A drone's landing leg is a carbon tube, 25 mm outside and 23 mm inside. Its top is held in a split clamp. Clamp and landing loads would crush the tube's 1 mm wall, so this part backs it from inside and also stops the leg from turning.

Measured from the tube's top end, positive upward:
- The clamp's 25.05 mm bore runs from −34 mm (its mouth) to +6 mm.
- A fixed 3 mm dowel crosses the bore through its centre at +4 mm.
- A hard landing bends the leg with 163 N m at the mouth, falling slowly down the leg.
- The tube is open inside for at least 150 mm.

It must last the life of the leg in damp air, next to carbon. 240 are made each year.

Held over 40 mm, 163 N m pries on the clamp with about 163 / 0.027 = 6 kN, which a bare 1 mm carbon wall would not stand. The ferrule is a sleeve, 22.85 mm outside, bonded into the tube.

Its bore is 19 mm, so the wall through the clamp is 1.9 mm. If it had to carry the whole moment alone, it would see 163 000 / 611 = 267 MPa. That is close to the yield of 6061, so it is turned from 7075, which has nearly twice the strength.

It reaches 100 mm down the tube, 66 mm beyond the clamp's mouth. Over the last 40 mm the bore opens to 21 mm. The thinning wall passes the bending to the carbon gradually instead of at a sharp step.

A 24.9 mm head, 6 mm high, sits on the tube's end and fills the clamp's depth. A slot milled across it, 3.1 mm wide and 4 mm deep, slides up over the dowel. Anodising separates the metal from the carbon.

The part in CadQuery (millimetres):

```python
"""Ferrule. z runs up the leg from the ferrule's lower tip, so the tube's top end lies at z = 100."""

import cadquery as cq

PIN_D = 3
LEAD_IN = 0.4
BOND = 0.15
GEAR_WALL = 1
LEG_D = 25
FERRULE_D, FERRULE_BORE, FERRULE_L, FERRULE_TAPER = LEG_D - 2 * GEAR_WALL - BOND, 19, 100, (21, 40)
FERRULE_HEAD, FERRULE_NOTCH = (LEG_D - 0.1, 6), 4


def half_section(points):
    """A turned piece's section, from radius and height."""
    return cq.Workplane("XZ").polyline(points).close()


FERRULE_TOP = FERRULE_L + FERRULE_HEAD[1]
FERRULE_SHANK = [(FERRULE_D / 2 - LEAD_IN, 0), (FERRULE_D / 2, LEAD_IN), (FERRULE_D / 2, FERRULE_L), (FERRULE_HEAD[0] / 2, FERRULE_L)]
FERRULE_CROWN = [(FERRULE_HEAD[0] / 2, FERRULE_TOP - LEAD_IN), (FERRULE_HEAD[0] / 2 - LEAD_IN, FERRULE_TOP)]
FERRULE_INSIDE = [(FERRULE_BORE / 2, FERRULE_TOP), (FERRULE_BORE / 2, FERRULE_TAPER[1]), (FERRULE_TAPER[0] / 2, 0)]

notch = (
    cq.Workplane("XY", origin=(0, 0, FERRULE_TOP - FERRULE_NOTCH))
    .box(PIN_D + 0.1, LEG_D + 1, FERRULE_NOTCH, centered=(True, True, False))
)
ferrule = (
    half_section([*FERRULE_SHANK, *FERRULE_CROWN, *FERRULE_INSIDE])
    .revolve(360, (0, 0, 0), (0, 1, 0))
    .cut(notch)
)

result = ferrule
```
